This housing carries a robot's fourth-axis reducer, and with it the wrist and the load, on the neck of the forearm.

Datum: the neck's face, with angles from one of its two pins, anticlockwise seen from the wrist.
- Neck: 228 mm across, bore 136 and 10 deep, twelve M10 threads on a 164 circle from 15°, two 10 mm spring pins on the same circle at 0° and 180°, standing out 10.
- Reducer: its flange, 226 across, seats at 133 mm. Its body of 186 reaches 50 back from there. Sixteen M8 screws on a 206 circle from 11.25°.
- A shaft of 50 mm runs through the middle.
- A gauge with an M12 thread points at the axis at 92 mm and 167°; a hose ring on an M12 stud sits at 85 mm and 0°.

Loads: 2,500 N m bending, 2,400 N m torsion. IP64. We build 400 a year.

Nearly every face here is round about one axis, so I turn the part from thick 6061-T6 tube and avoid a pattern and cores. It is 228 outside, flush with the neck, and bored 186 for the reducer. The 21 mm wall holds the M8 threads with 6 mm of metal or more on either side, and the gauge's thread. Bending gives only about 4 MPa in it.

At the neck a 16 mm flange turns inward to a 110 mm bore. The M10 screws go in from the front through the large bore, before the reducer is fitted; their 20 mm washers clear the wall by 1 mm. At 2,500 N m the hardest-loaded screw sees 4 × 2,500 / (12 × 0.164) = 5.1 kN, far below its preload. The two pins help the screws against twisting.

A spigot 8 long, 0.16 under the neck's bore, centres the housing. Both seats for neck and reducer are turned, so the wrist's axis stays true to the forearm's. A shallow groove runs round the outside near the neck. Both joints are plain metal faces without a seal, so for IP64 the neck's face and the reducer's seat must be wetted with flange sealant at assembly.

CAD program (build123d, mm):

```python
"""A4 housing."""

import math
from collections import namedtuple
from functools import cache
from build123d import *

METRIC = {3: (0.5, 5.5, 2.5, 3.4), 4: (0.7, 7, 3, 4.5), 5: (0.8, 8.5, 4, 5.5), 6: (1, 10, 5, 6.6), 8: (1.25, 13, 6, 9),
          10: (1.5, 16, 8, 11), 12: (1.75, 18, 10, 13.5), 16: (2, 24, 14, 17.5), 20: (2.5, 30, 17, 22), 24: (3, 36, 19, 25)}
TAP_DRILL = {3: 2.5, 4: 3.3, 5: 4.2, 6: 5, 8: 6.8, 10: 8.5, 12: 10.2, 16: 14, 20: 17.5, 24: 21}
SUNK_HEAD = 2.24  # countersunk heads, in diameters
WAYS = {"+x": Vector(1, 0, 0), "-x": Vector(-1, 0, 0), "+y": Vector(0, 1, 0), "-y": Vector(0, -1, 0), "+z": Vector(0, 0, 1), "-z": Vector(0, 0, -1)}
Seat = namedtuple("Seat", "way floor top d centre lead island", defaults=((0, 0), 0, 0))
Holes = namedtuple("Holes", "way level points d depth kind", defaults=("drill",))
Slanted = namedtuple("Slanted", "holes plane")  # one hole, down the normal of a plane
Slots = namedtuple("Slots", "way level points width travel depth")  # milled, along the second coordinate


def polar(r, angle, centre=(0, 0)):
    return centre[0] + r * math.cos(math.radians(angle)), centre[1] + r * math.sin(math.radians(angle))


def circle_of(pcd, count, start=0, centre=(0, 0)):
    return [polar(pcd / 2, start + 360 * k / count, centre) for k in range(count)]


def spot(way, level, centre=(0, 0)):
    """The point at level along an axis; centre holds its other two coordinates, in the order x, y, z."""
    u, v = centre
    return {"x": Vector(level, u, v), "y": Vector(u, level, v), "z": Vector(u, v, level)}[way[-1]]


def facing(way, level=0, centre=(0, 0)):
    return Plane(origin=spot(way, level, centre), x_dir=(0, 1, 0) if way[-1] == "x" else (1, 0, 0), z_dir=WAYS[way])


def outline(points, way="+z", level=0, radius=0):
    """A flat face through points, square to an axis, with its corners rounded."""
    face = Face(Wire.make_polygon([spot(way, level, p) for p in points]))
    return face.fillet_2d(radius, face.vertices()) if radius else face


def chamfered(profile):
    """A closed half section (radius, z); a third number breaks that corner by so much."""
    points = []
    for before, here, after in zip([profile[-1], *profile], profile, [*profile[1:], profile[0]]):
        for other in (before, after) if len(here) > 2 else ():
            share = here[2] / math.dist(here[:2], other[:2])
            points.append((here[0] + (other[0] - here[0]) * share, here[1] + (other[1] - here[1]) * share))
        points += [here] if len(here) == 2 else []
    return points


def half_section(profile):
    return outline(chamfered(profile), "+y")


def spun(profile, plane=Plane.XY, radius=0):
    """The half section turned about the plane's normal; radius rounds its corners off the axis."""
    face = half_section(profile)
    face = face.fillet_2d(radius, [v for v in face.vertices() if v.X > 0.01]) if radius else face
    return Solid.revolve(face, 360, Axis.Z).moved(plane.location)


def drill_depth(holes):
    """Under a blind thread the drill goes two pitches deeper."""
    return holes.depth + 2 * METRIC[holes.d][0] if holes.kind == "tap" else holes.depth


def hole_tool(holes, plane):
    r, point = holes.d / 2, math.tan(math.radians(20))
    if holes.kind == "tap":
        core, deep = TAP_DRILL[holes.d] / 2, drill_depth(holes)
        low = [(r, -holes.depth), (core, -holes.depth), (core, -deep), (0, -deep - core * point)]
    else:
        low = [(r, -holes.depth), (0, -holes.depth - (0 if holes.kind == "flat" else r * point))]
    head = SUNK_HEAD * math.floor(holes.d) / 2 + 0.1
    return spun([(0, 0), *([(head, 0), (r, r - head)] if holes.kind == "sink" else [(r, 0)]), *low], plane)


def seat_tool(seat):
    r, high = seat.d / 2, abs(seat.top - seat.floor)
    mouth = [(r, high - seat.lead), (r + seat.lead, high)] if seat.lead else [(r, high)]
    return spun([(seat.island / 2, 0), (r, 0), *mouth, (seat.island / 2, high)], facing(seat.way, seat.floor, seat.centre))


def slot_tool(slots, at):
    r, half = slots.width / 2, slots.travel / 2
    rim = [edge for s in (1, -1) for edge in (Edge.make_line((s * r, -s * half), (s * r, s * half)), Edge.make_three_point_arc((s * r, s * half), (0, s * (half + r)), (-s * r, s * half)))]
    return Solid.extrude(Face(Wire(rim)), (0, 0, -slots.depth)).moved(facing(slots.way, slots.level, at).location)


def machine(*features):
    """Takes the seats, the slots, then the holes, out of the part that is being built."""
    seats = [seat_tool(cut) for cut in features if isinstance(cut, Seat)]
    holes = [hole_tool(cut, facing(cut.way, cut.level, p)) for cut in features if isinstance(cut, Holes) for p in cut.points]
    slanted = [hole_tool(cut.holes, cut.plane) for cut in features if isinstance(cut, Slanted)]
    slots = [slot_tool(cut, p) for cut in features if isinstance(cut, Slots) for p in cut.points]
    for tools in filter(None, (seats, slots, holes + slanted)):
        add(tools, mode=Mode.SUBTRACT, clean=False)


def slanted(plane, d, depth, kind="drill"):
    return Slanted(Holes("+z", 0, [(0, 0)], d, depth, kind), plane)


def clear(size):
    return METRIC[size][3]


def radial(r, angle, z):
    """A plane on a cylinder about z, looking outward."""
    return Plane((*polar(r, angle), z), x_dir=(0, 0, 1), z_dir=(*polar(1, angle), 0))


DOWEL_IN_STEEL = 10


def dowel_holes(way, level, dowels, depth=DOWEL_IN_STEEL, grip=0):
    return Holes(way, level, dowels[1], dowels[0] - grip, depth + 1, "ream")


NECK_R = 114
NECK_X = -480
NECK_PCD, NECK_SPIGOT = 164, 136
NECK_SCREWS = circle_of(NECK_PCD, 12, 15)
NECK_DOWELS = (10, circle_of(NECK_PCD, 2))
A4_SEAT = -613
A4_PILOT = 186
A4_CASE_SCREWS = circle_of(206, 16, 11.25)
A4_GAUGE_X, A4_GAUGE_ANGLE, NECK_FLANGE = -572, 193, 16


def turned_piece(profile, *cuts):
    with BuildPart() as piece:
        revolve(half_section(profile), Axis.Z)
        machine(*cuts)
    return piece.part


A4_LENGTH = NECK_X - A4_SEAT
A4_SEAM = [(NECK_R, 10, 0.3), (NECK_R - 0.8, 10), (NECK_R - 0.8, 11.5), (NECK_R, 11.5, 0.3)]
A4_HOUSING = [(55, -8, 1), (NECK_SPIGOT / 2 - 0.08, -8, 1), (NECK_SPIGOT / 2 - 0.08, 0), (NECK_R, 0, 1), *A4_SEAM, (NECK_R, A4_LENGTH, 1), (A4_PILOT / 2, A4_LENGTH, 1), (A4_PILOT / 2, NECK_FLANGE), (55, NECK_FLANGE, 1)]
A4_GAUGE_PLANE = radial(NECK_R, -A4_GAUGE_ANGLE, NECK_X - A4_GAUGE_X)
HOSE_SADDLE_PLANE = Plane((NECK_R, 0, 85), x_dir=(0, 0, 1), z_dir=(1, 0, 0))
A4_HOUSING_CUTS = [Holes("+z", A4_LENGTH, A4_CASE_SCREWS, 8, 20, "tap"), Holes("-z", 0, NECK_SCREWS, clear(10), NECK_FLANGE + 1), dowel_holes("-z", 0, NECK_DOWELS),
                   slanted(A4_GAUGE_PLANE, 12, 25, "tap through"), slanted(HOSE_SADDLE_PLANE, 12, 13, "tap")]


@cache
def make_a4_housing():
    return turned_piece(A4_HOUSING, *A4_HOUSING_CUTS)


result = make_a4_housing()
```
